- Floor and right side of a pump controller's case; carries its inside. 1,500 a year.
- Datum, mm: x from centreline, y back from the unit's face, z up from the underside.
- Case 200 wide, 110 high, y 2.6–498.5. Front frame, rear plate, cover and left wall are separate; the left wall arrives with wired sockets.
- M3 joints: left z5.6,y10/267/481.5; rear z5.6,x−84/−8.5; top x94.4,y143.5/357.5/477; right y8.2,z20/90 and y491.7,z14/94.
- Supply 41×250×100, 2.2 kg, centre (75.5,170), M4 on 24×210; slides in from the front, lifted 4.5.
- Heat sink M4: x16,y186/306.
- Bulkhead M3: y354.4,x−55/40. Brackets M3: x−90.3,y66/186/306.
- Board standoffs: x−67/47,y35/157; y96,x−67/12; x−67/−30,y171/326; y265,x−67/−32; x1/89,y371/439.
- Feet M5: x±80,y33.5/416.
- Earth M4: (78,452),(78,340),(−16,432),(−66,432),(60,340); bond at most 0.1 ohm.
- Unit 11 kg, 27 N per foot. Without feet it lies on rails: flush underside.
- Room air, 0–40 °C.

The underside must be flush, and that sets the gauge. An undercut flat head is 1.2 mm high, so I use 1.21 mm DC01 steel. Eleven countersunk holes in the floor then hide their heads. At 1,500 a year a turret punch and press brake do the work without dedicated dies. Zinc plating lets the joints conduct to earth.

Floor and right wall are one piece. The left side stays open, because that wall arrives with its sockets already wired. There the floor has only a 9.4 mm flange with three threads, and two short tabs at the rear take one screw each.

The right wall ends in a 12 mm top flange for three more screws. The supply reaches under it, so the front has no flange and the supply slides in. Between its top and the threaded collars there are 5.3 mm, enough for the 4.5 mm lift.

Each drawn collar gives M3 a thread of 1.21 + 1.1 = 2.3 mm, over four turns. The bend is cut away for 10 mm beside each one, so that folding doesn't pull it oval.

CAD program (CadQuery, mm):

```python
"""Chassis."""

import math

import cadquery as cq

T, BEND_R = 1.21, 1
BEND = T + BEND_R
FLANGE, LOW_FLANGE, SCREW_EDGE = 12, 9.4, 5.6
RELIEF_W, RELIEF_DEPTH, SCREW_RELIEF = 2, 0.8, 10
M3 = 3
M4 = 4
STANDOFF_D = 4.2
CLINCH_M5_HOLE = 6.4
COLLAR_H = 1.1
COUNTERSINKS = {M3: (5.5, 3.9), M4: (7, 5.3)}
FOOT_H = 12
FEET_AT = [(x, y) for x in (-80, 80) for y in (33.5, 416)]
PLATE_T = 2.28
FILM = 0.28
SIDE, CASE_H, REAR = 100, 110, 498.5
BOTTOM = FOOT_H
TOP = FOOT_H + CASE_H
FRONT = FILM + PLATE_T
INNER = SIDE - T
LID = TOP - T
BACK = REAR - T  # the rear plate laps under its neighbours without joggles
SEAM = 0.3
WALL_POST = 15
BRACKETS_Y = (66, 186, 306)
AMP_HOLES = [(-67, 35), (47, 35), (-67, 157), (47, 157), (-67, 96), (12, 96)]
DRIVE_HOLES = [(-67, 171), (-30, 171), (-67, 326), (-30, 326), (-67, 265), (-32, 265)]
MAINS_HOLES = [(1, 371), (89, 371), (1, 439), (89, 439)]
SINK_X = 12
SINK_Y = 166
SINK_L = 160
SINK_BASE = 8
SINK_FEET = (SINK_Y + 20, SINK_Y + SINK_L - 20)
CONVERTER_AT = (75.5, 170)
CONVERTER_SCREWS = (24, 210)
BULKHEAD_Y = 360
EARTH_STUDS = [(78, 452), (78, 340), (-16, 432), (-66, 432), (60, 340)]
UP = (0, 0, 1)
LEFT = (-1, 0, 0)


def corners(at, pitch):
    return [(at[0] + i * pitch[0] / 2, at[1] + j * pitch[1] / 2) for i in (-1, 1) for j in (-1, 1)]


REAR_ROW, FRONT_ROW, FAN_ROW = BACK - SCREW_EDGE, FRONT + SCREW_EDGE, BULKHEAD_Y - SCREW_EDGE
COVER_SCREWS_Y, FRAME_SCREWS_Z = (143.5, 357.5), (32, 102)
CORNER_SCREW_Y = 477
WALL_SCREWS_Y = (10, 267, 481.5)
CHASSIS_FRAME = [(FRONT_ROW, z - BOTTOM) for z in FRAME_SCREWS_Z]
CHASSIS_REAR = [(REAR_ROW, z - BOTTOM) for z in (26, 106)]
REAR_FLOOR_X, RETURN_FLOOR_X = -8.5, -84
FLOOR_BULKHEAD = [(x, FAN_ROW) for x in (-55, 40)]
FLOOR_BRACKETS = [(WALL_POST - INNER - 6.5, y) for y in BRACKETS_Y]
FLOOR_SINK = [(SINK_X + SINK_BASE / 2, y) for y in SINK_FEET]
FLOOR_CONVERTER = corners(CONVERTER_AT, CONVERTER_SCREWS)


def countersinks(body, face, points, d=M3):
    head, hole = COUNTERSINKS[d]
    return body.copyWorkplane(face).pushPoints(points).cskHole(hole, head, 90, T)


def under_floor(points):
    """Points on the YX workplane, which looks down."""
    return [(y, x) for x, y in points]


def flange(body, start, end, height, screws=(), up=UP):
    """A square fold along the outer corner from start to end, with the sheet on its left; it is relieved at its ends and at each screw.

    Screws are given by their distance from the start.
    """
    along = cq.Vector(end) - cq.Vector(start)
    length = along.Length
    plane = cq.Plane(cq.Vector(start), along, cq.Vector(up))
    relief = BEND + RELIEF_DEPTH
    clearance = (
        cq.Workplane(plane)
        .polyline([
            (-RELIEF_W, -BEND),
            (length + RELIEF_W, -BEND),
            (length + RELIEF_W, relief),
            (length, relief),
            (length, BEND),
            (0, BEND),
            (0, relief),
            (-RELIEF_W, relief),
        ])
        .close()
        .extrude(T)
    )
    inside = BEND - BEND_R * math.sqrt(0.5)
    outside = BEND - BEND * math.sqrt(0.5)
    fold = (
        cq.Workplane(cq.Plane(plane.origin, plane.yDir, plane.xDir))
        .moveTo(0, BEND)
        .lineTo(0, height)
        .lineTo(T, height)
        .lineTo(T, BEND)
        .threePointArc((inside, inside), (BEND, T))
        .lineTo(BEND, 0)
        .threePointArc((outside, outside), (0, BEND))
        .close()
        .extrude(length)
    )
    body = body.cut(clearance).union(fold)
    if screws:
        # Drawn and tapped collars on the inner face
        face = cq.Workplane(cq.Plane(plane.origin, plane.zDir, plane.yDir))
        points = [(SCREW_EDGE, x) for x in screws]
        collars = face.workplane(offset=T).pushPoints(points).circle((M3 + T) / 2).extrude(COLLAR_H)
        threads = face.pushPoints(points).circle(M3 / 2).extrude(T + COLLAR_H, combine=False)
        reliefs = (
            face.pushPoints([(BEND / 2, x) for x in screws])
            .rect(BEND, SCREW_RELIEF)
            .extrude(BEND, combine=False)
        )
        body = body.union(collars).cut(threads).cut(reliefs)
    return body


end, height = BACK - SEAM, LID - BOTTOM
chassis = (
    cq.Workplane("XY")
    .box(SIDE + INNER - BEND, end - FRONT, T, centered=False)
    .translate((-INNER + BEND, FRONT, 0))
    .pushPoints(AMP_HOLES + DRIVE_HOLES + MAINS_HOLES)
    .circle(STANDOFF_D / 2)
    .cutBlind(T)
    .pushPoints(FEET_AT)
    .circle(CLINCH_M5_HOLE / 2)
    .cutBlind(T)
    .pushPoints(EARTH_STUDS)
    .circle(M4 / 2)
    .cutBlind(T)
)
underside = cq.Workplane("YX")
chassis = countersinks(chassis, underside, under_floor(FLOOR_SINK + FLOOR_CONVERTER), M4)
chassis = countersinks(chassis, underside, under_floor(FLOOR_BULKHEAD + FLOOR_BRACKETS))

chassis = flange(chassis, (SIDE, FRONT, 0), (SIDE, end, 0), height)
chassis = flange(
    chassis,
    (SIDE, FRONT, height),
    (SIDE, end - RELIEF_W, height),
    FLANGE,
    [y - FRONT for y in (*COVER_SCREWS_Y, CORNER_SCREW_Y)],
    LEFT,
)
chassis = flange(
    chassis,
    (-INNER, REAR - 8, 0),
    (-INNER, FRONT, 0),
    LOW_FLANGE,
    [REAR - 8 - y for y in WALL_SCREWS_Y],
)
chassis = flange(chassis, (15, BACK - T, 0), (-13.5, BACK - T, 0), LOW_FLANGE, [15 - REAR_FLOOR_X])
chassis = flange(chassis, (-75, BACK, 0), (-93, BACK, 0), LOW_FLANGE, [-75 - RETURN_FLOOR_X])

side_face = cq.Workplane("YZ", origin=(SIDE, 0, 0))
chassis = countersinks(chassis, side_face, CHASSIS_FRAME + CHASSIS_REAR)

result = chassis
```
